In a greased crossed roller bearing, 32 steel rollers of 5 x 4.8 mm stand on a 62 mm circle in a square track 5 mm wide, each with its axis at a right angle to the next. One loose spacer between each pair must stop them rubbing and must never turn over, even when all the slack gathers in one place; evenly spaced, neighbouring rollers come within 1.05 mm of each other. The bearing turns slowly, at under 60 rpm, and 192,000 spacers are needed a year.

At 192,000 a year a small moulded button is the natural answer, and PA6 slides well on greased steel. It is 4 mm across, so it passes freely along the 5 mm track, and 2.4 mm long.

Each end has a round hollow of 2.6 mm radius for a roller of 2.5. The two hollows lie across each other because the rollers do. They also keep the button upright.

The web between them is 1.0 mm. Each gap then has about 0.05 mm to spare, or 1.5 mm round the whole track. Gathered in one place, that opens a gap of 2.5 mm, too narrow for a 4 mm button to turn over.

The mould parts in the middle plane, so each half forms one hollow and no slides are needed. The gate is on the rim, away from the rollers.

CAD program (FreeCAD, mm):

```python
"""Roller spacer. A button with a hollow in each end, the one across the other, for two crossed rollers."""

import FreeCAD as App
import Part
from FreeCAD import Vector

SPACER_D, SPACER_L, SPACER_CUP_R = 4, 2.4, 2.6
SPACER_WEB = 1  # leaves 1.5 round the whole track: gathered in one place, too little for a spacer to turn over

spacer = Part.makeCylinder(SPACER_D / 2, SPACER_L, Vector(0, 0, -SPACER_L / 2))
for side, lying in ((1, Vector(0, 1, 0)), (-1, Vector(-1, 0, 0))):
    centre = Vector(0, 0, side * (SPACER_WEB / 2 + SPACER_CUP_R))
    spacer = spacer.cut(Part.makeCylinder(SPACER_CUP_R, 2 * SPACER_D, centre - lying * SPACER_D, lying))

result = spacer.removeSplitter()
Part.show(result)
```
